- Two of these arms carry one lid of a pool cleaner. The lid must swing up 108°, stop there, and stay open against 3 N at its rim, 166 mm from the pivot.
- Datum: the pivot; x toward the lid, y up (mm).
- Pivot: a fixed 4 pin between two lugs 5 apart.
- Lid: two bosses for 2.9 screws, facing down, at (35.6, −9), 9 each side of the arm's middle plane.
- Between pivot and lid lies the fixed roof. Its edge ends at x 28.3, from y 3.7 to 6.9, with a gap for an arm up to 5 thick below it.
- Keep clear of the pump's inlet: radius 31 about (−46, −28).
- Wet, with sand; opened by hand daily.
- Needed: 48,000 a year.

The roof's edge lies between pivot and lid, so a straight arm would hit it. I make a gooseneck: a spoke drops from the pivot, and an arc of 30 mm inner radius leads round to the lid. The edge's far corner is √(28.3² + 6.9²) = 29.1 mm from the pivot, so the arc clears it by 0.9 mm. The spoke points 108° below the lid's side. When the lid is open it lies flat under the roof and is the stop.

The lid must also stay there. A finger 2 mm thick is slit out of the arc, with a bump that reaches in to about 27.8 mm. It snaps over the same edge with just over 1 mm of overlap. Each pass bends the finger by 29.1 − 27.8 = 1.3 mm, 15.4 mm from where the radii of its root begin, which strains it there by 1.5 × 2 × 1.3 / 15.4² = 1.6%. Acetal bears that daily, but not at a sharp corner, where it may crack. So both inside corners of the root have a radius of 0.8 mm; the 1.8 mm slit has room for it.

That finger wants a springy plastic that slides on a wet pin, hence moulded acetal. The arm is 4 mm thick and parts in its middle plane. A cross foot takes the two screws.

The model, in CadQuery:

```python
"""Hinge arm. A gooseneck about z, with the lid's screws along y."""

from math import cos, radians, sin, tan
import cadquery as cq

DRAFT = 0.6
SIDES = (1, -1)
SMALL_CLEAR = 3.2
HINGE_X = 46
HINGE_Z = 224
LID_OPEN = 108
ARM_T, ARM_R, ARM_W, ARM_SEAT, ARM_SCREW = 4, 30, 7, 215, (81.6, 9)
HINGE_PIN = 4
DETENT_ROOT, DETENT_TIP, DETENT_T, DETENT_BUMP, DETENT_SLIT = 15, -3.6, 2, (-1.2, -27.8), 1.8
DETENT_ROOT_R = 0.8  # inside corners at the finger's root


def slope(angle):
    return tan(radians(angle))


def polar(r, angle):
    return r * cos(radians(angle)), r * sin(radians(angle))


def pad(at, w, h, length, draft=DRAFT):
    """A rib, w by h where it starts, that narrows along z."""
    less = length * slope(draft)
    return (
        cq.Workplane("XY", origin=at)
        .rect(w, h)
        .workplane(offset=length)
        .rect(w - 2 * less, h - 2 * less)
        .loft(ruled=True)
    )


def underside():
    return cq.Workplane("XY", origin=(0, 0, -ARM_T / 2))


def plate(*points):
    return underside().polyline(points).close().extrude(ARM_T)


def arm_holes():
    return (
        cq.Workplane("XZ", origin=(ARM_SCREW[0] - HINGE_X, ARM_SEAT - HINGE_Z + 1, 0))
        .pushPoints([(0, s * ARM_SCREW[1]) for s in SIDES])
        .circle(SMALL_CLEAR / 2)
        .extrude(6)
    )


seat, x = ARM_SEAT - HINGE_Z, ARM_SCREW[0] - HINGE_X
under_finger = -ARM_R - DETENT_T
back = under_finger - DETENT_SLIT - ARM_W + 1

arm = (
    underside()
    .circle(ARM_R + ARM_W)
    .extrude(ARM_T)
    .union(plate(polar(ARM_R + ARM_W, -LID_OPEN), (DETENT_TIP - 4, back), (DETENT_ROOT + 3, back), polar(ARM_R + ARM_W, -35), (0, 0)))
    .cut(underside().circle(ARM_R).extrude(ARM_T))
    .intersect(plate((0, 0), polar(60, -LID_OPEN), (50, -60), (60, seat - 1), (ARM_R - 5, seat - 1)))
)

# A spring finger, whose bump snaps over the fixed roof's edge and holds the lid open
slit = (
    underside()
    .moveTo(DETENT_TIP - DETENT_SLIT, under_finger - DETENT_SLIT)
    .rect(DETENT_ROOT - DETENT_TIP + DETENT_SLIT, 12, centered=False)
    .extrude(ARM_T)
)
bump_x, bump_y = DETENT_BUMP
finger = plate(
    (DETENT_TIP, under_finger), (DETENT_ROOT, under_finger), (DETENT_ROOT, -ARM_R), (bump_x + 5, -ARM_R),
    (bump_x + 0.4, bump_y), (bump_x - 0.2, bump_y), (DETENT_TIP, -ARM_R),
)
neck = (
    underside()
    .center(*polar((ARM_R + ARM_W / 2) / 2, -LID_OPEN))
    .slot2D(ARM_R + ARM_W / 2 + ARM_W, ARM_W, -LID_OPEN)
    .extrude(ARM_T)
)
arm = (
    arm.cut(slit)
    .union(finger)
    .union(neck)
    .union(underside().circle(HINGE_PIN / 2 + 2.5).extrude(ARM_T))
    .cut(underside().circle(HINGE_PIN / 2 + 0.1).extrude(ARM_T))
)

# The finger bends at every pass, and would crack from sharp corners at its root
arm = (
    arm.edges("|Z")
    .edges(cq.selectors.BoxSelector(
        (DETENT_ROOT - 0.01, under_finger - 0.01, -ARM_T),
        (DETENT_ROOT + 0.01, 0.01 - ARM_R, ARM_T),
    ))
    .fillet(DETENT_ROOT_R)
)

screw_pad = pad((x, seat - 1.45, 0), 8, 3.1, ARM_SCREW[1] + 4)
arm = arm.union(screw_pad).union(screw_pad.mirror("XY")).cut(arm_holes())

result = arm
```
